- Floating suction chamber round a floor robot's roller; 100,000 yearly.
- Datum: roller axis at mid-length. X left, Y aft, Z up; floor at Z -19.
- Roller: 38 across, ends at X ±79.6, removed downward.
- Pivots: body cradles for 4 mm journals at Y -66, Z -4, in pairs 6.6 either side of X -58.5 and 50.5. Swing 4.3 degrees up, 1.3 down.
- Left: gear case against X 90.1, with a 21 mm spigot on the axis and 2.2 screws at (Y 26.6, Z 0) and (26.6, 7).
- Right: the roller's bearing block, 11 wide, arched 5.4 above the axis, fits from below at X -87.
- Above: a bellows cuff, outside X -34.5 to 35.5, Y 3.5 to 18.1, enters at Z 24. Body beside it at Z 28.7, with an opening that leaves 7.5 all round the cuff.
- Below: a guard meets Z -6. At X ±40.5 it has hooks (12 wide, Y -28.8 to -25.2) and latches (22 wide, Y 30.4 to 39).
- Suction 5 kPa.

Air should sweep past the roller, not round it, so the chamber follows it at 20.6 mm radius, a gap of 1.6. Its 2 mm arch reaches Z 22.6 and, lifted 5 mm, still clears the body. A port on top takes the bellows' cuff. Its 1.8 mm rim swings up from Z 24 to 30.4, into the body's opening, with 3 mm to spare at the front.

PC-ABS is stiff and tough enough here. A blocked mouth puts 0.005 MPa x 172 x 41 mm = 35 N on the chamber, spread over an arch.

A 2 mm flange runs round the mouth at Z -6. Two 10 mm arms reach forward from it to the journals. Slots in the flange take the guard's hooks and latches. The front slots are 3.85 long, so a hook can enter and then slide forward over the flange.

The right end wall is cut open downward for the bearing block, so the roller comes out with it. The left wall has a round hole for the spigot, and a post beside it takes both screws. The hole breaks out through the wall's foot, but is only 17.4 mm wide there, so the 21 mm spigot can't drop out. The mould parts along the flange's top, with a slide at each end.

The part in FreeCAD (millimetres):

```python
"""Roller housing. The origin is at floor level; the brief's datum, the middle of the roller's axis, lies at (-7.5, 21, 19)."""

import math
import FreeCAD as App
import Part
from FreeCAD import Vector

SIDES = (1, -1)  # left, right
WALL = 2.5
THIN = 1.6
DEEP_DRAFT = 0.6
SMALL_PILOT = 1.75
GUARD = (-96, 81.6, -5.6, 61.4)
HOUSING_WALL = 2
ROLLER_AT = (21, 19)
ROLLER_X = -7.5
LATCH_OFFSET = 40.5
GUARD_SLOT = 3.7
FLOAT_PIVOT = (-45, 15)
FLOAT_ARMS = (-66, 43)
FLANGE_LOW, FLANGE_TOP, CHAMBER_R, CHAMBER_X = 13, 15, 20.6, (-94.5, 82.6)
PORT = (-42, 28, 24.5, 39.1)
PORT_TOP = 43
CASE_EARS = [(47.6, 19), (47.6, 26)]
CASE_SPIGOT = 21


def outline(corners, grow=0.0):
    """A wire through corners (u, v) or (u, v, radius), grown all round."""
    points = [Vector(c[0], c[1], 0) for c in corners]
    hand = math.copysign(1, sum(a.cross(b).z for a, b in zip(points, points[1:] + points[:1])))
    bends = []
    for k, corner in enumerate(corners):
        come = (points[k] - points[k - 1]).normalize()
        go = (points[(k + 1) % len(points)] - points[k]).normalize()
        tip = points[k] + Vector(come.y + go.y, -come.x - go.x, 0) * (hand * grow / (1 + come.dot(go)))
        radius = corner[2] + grow * math.copysign(1, come.cross(go).z * hand) if len(corner) > 2 and corner[2] else 0
        if radius > 0.1:
            half = math.acos(max(-1, min(1, come.dot(go)))) / 2
            run = radius * math.tan(half)
            middle = tip + (go - come).normalize() * (radius / math.cos(half) - radius)
            bends.append([tip - come * run, middle, tip + go * run])
        else:
            bends.append([tip])
    edges = []
    for before, bend in zip(bends[-1:] + bends, bends):
        if (bend[0] - before[-1]).Length > 1e-6:
            edges.append(Part.LineSegment(before[-1], bend[0]).toShape())
        if len(bend) == 3:
            edges.append(Part.Arc(*bend).toShape())
    return Part.Wire(edges)


def rect(u0, u1, v0, v1, radius=0, grow=0.0):
    return outline([(u0, v0, radius), (u1, v0, radius), (u1, v1, radius), (u0, v1, radius)], grow)


def prism(wire, start, end, along="Z"):
    """A wire extruded from start to end. Along X its coordinates are (y, z)."""
    face = Part.Face(wire)
    if along == "X":
        face.Placement = App.Placement(Vector(start, 0, 0), App.Rotation(Vector(1, 1, 1), 120))
        return face.extrude(Vector(end - start, 0, 0))
    face.Placement = App.Placement(Vector(0, 0, start), App.Rotation())
    return face.extrude(Vector(0, 0, end - start))


def drafted(sides, start, end, draft, radius=0, grow=0.0):
    """A rectangle that has its size at start; it narrows by draft towards end, or widens if it is negative."""
    change = -abs(end - start) * math.tan(math.radians(draft))
    first = rect(*sides, radius, grow).translated(Vector(0, 0, start))
    last = rect(*sides, radius, grow + change).translated(Vector(0, 0, end))
    return Part.makeLoft([first, last], True, True)


def between_ends(left, right, low, high):
    """The space between two end walls that lean inwards by the deep draft."""
    lean = (high - low) * math.tan(math.radians(DEEP_DRAFT))
    corners = [(left, low), (right, low), (right - lean, high), (left + lean, high), (left, low)]
    return Part.Face(Part.makePolygon([Vector(x, -10, z) for x, z in corners])).extrude(Vector(0, 70, 0))


def bore(diameter, at, start, end):
    """A cylinder along X, its axis at (y, z)."""
    return Part.makeCylinder(diameter / 2, end - start, Vector(start, at[0], at[1]), Vector(1, 0, 0))


def chamber(grow):
    """The corners of the chamber's section."""
    y, z = ROLLER_AT
    radius = CHAMBER_R + grow
    low = FLANGE_LOW - (grow == 0)
    return [(y - radius - 0.15, low), (y - radius + 0.15, z + radius, radius - 0.3), (y + radius - 0.15, z + radius, radius - 0.3), (y + radius + 0.15, low)]


def block_section(grow=0.0, low=FLANGE_LOW + 0.5):
    y, z = ROLLER_AT
    return outline([(y - 5.5, low), (y - 5.4, z + 5.4, 5.3), (y + 5.4, z + 5.4, 5.3), (y + 5.5, low)], grow)


def latch_places():
    return [ROLLER_X + side * LATCH_OFFSET for side in SIDES]


x0, x1 = CHAMBER_X

# room inside the housing
room = prism(outline(chamber(0)), x0, x1, "X")
room = room.common(between_ends(x0 + WALL, x1 - WALL, FLANGE_LOW - 1, 50)).Solids[0]
room = room.makeFillet(HOUSING_WALL / 2, [e for e in room.Edges if isinstance(e.Curve, Part.Ellipse)])
room = room.fuse(drafted(PORT, PORT_TOP, ROLLER_AT[1] + 2, -DEEP_DRAFT, 4)).removeSplitter()

# housing wall and flange, with rounded inner corners between them
foot_left, top_left, top_right, foot_right = chamber(HOUSING_WALL)
lean = (top_left[0] - foot_left[0]) * (FLANGE_TOP - FLANGE_LOW) / (top_left[1] - FLANGE_LOW)
section = outline([
    (GUARD[2], FLANGE_LOW),
    (GUARD[2], FLANGE_TOP),
    (foot_left[0] + lean, FLANGE_TOP, HOUSING_WALL / 2),
    top_left,
    top_right,
    (foot_right[0] - lean, FLANGE_TOP, HOUSING_WALL / 2),
    (GUARD[3] - 10, FLANGE_TOP),
    (GUARD[3] - 10, FLANGE_LOW),
])
housing = prism(section, x0, x1, "X")
v, w = CASE_EARS[1]
post = prism(outline([(v - 2.2, FLANGE_TOP - 0.5), (v - 2.05, w + 2.1, 2), (v + 2.05, w + 2.1, 2), (v + 2.2, FLANGE_TOP - 0.5)]), x1 - 7, x1, "X")  # post for the gear case
housing = housing.fuse(post).removeSplitter()
rib = drafted((x1 - THIN - 1, x1 - 1, v - 7, v - 1.4), FLANGE_TOP - 0.5, w - 2, DEEP_DRAFT)
housing = housing.fuse(rib).removeSplitter()
housing = housing.common(between_ends(x0, x1, FLANGE_LOW, 50))
housing = housing.fuse(drafted(PORT, PORT_TOP, ROLLER_AT[1] + 2, -DEEP_DRAFT, 4, HOUSING_WALL - 0.2)).removeSplitter()

flange = outline([(x0, GUARD[2] - 3.6, 1), (x1, GUARD[2] - 3.6, 1), (x1, GUARD[3] + 0.3, 6), (x0, GUARD[3] + 0.3, 6)])
arms = [rect(x - 5, x + 5, FLOAT_PIVOT[0], 0) for x in FLOAT_ARMS]
housing = housing.fuse([prism(wire, FLANGE_LOW, FLANGE_TOP) for wire in [flange] + arms]).removeSplitter()
for x in FLOAT_ARMS:
    housing = housing.fuse(bore(4, FLOAT_PIVOT, x - 8.4, x + 8.4)).removeSplitter()
housing = housing.cut(room)

# slots for the guard's hooks and latches
for x in latch_places():
    housing = housing.cut(prism(rect(x - 6.5, x + 6.5, GUARD[2] - 0.15, GUARD[2] + GUARD_SLOT), FLANGE_LOW, FLANGE_TOP + 1))
    housing = housing.cut(prism(rect(x - 12, x + 12, 51, 59.2), FLANGE_LOW, FLANGE_TOP + 1))
housing = housing.cut(prism(block_section(0.15, FLANGE_LOW - 2), x0 - 1, x0 + WALL + 0.8, "X"))
housing = housing.cut(bore(CASE_SPIGOT + 0.1, ROLLER_AT, x1 - WALL - 0.8, x1 + 1))
for ear in CASE_EARS:
    housing = housing.cut(bore(SMALL_PILOT, ear, x1 - 5.8, x1))

result = housing.removeSplitter()
Part.show(result)
```
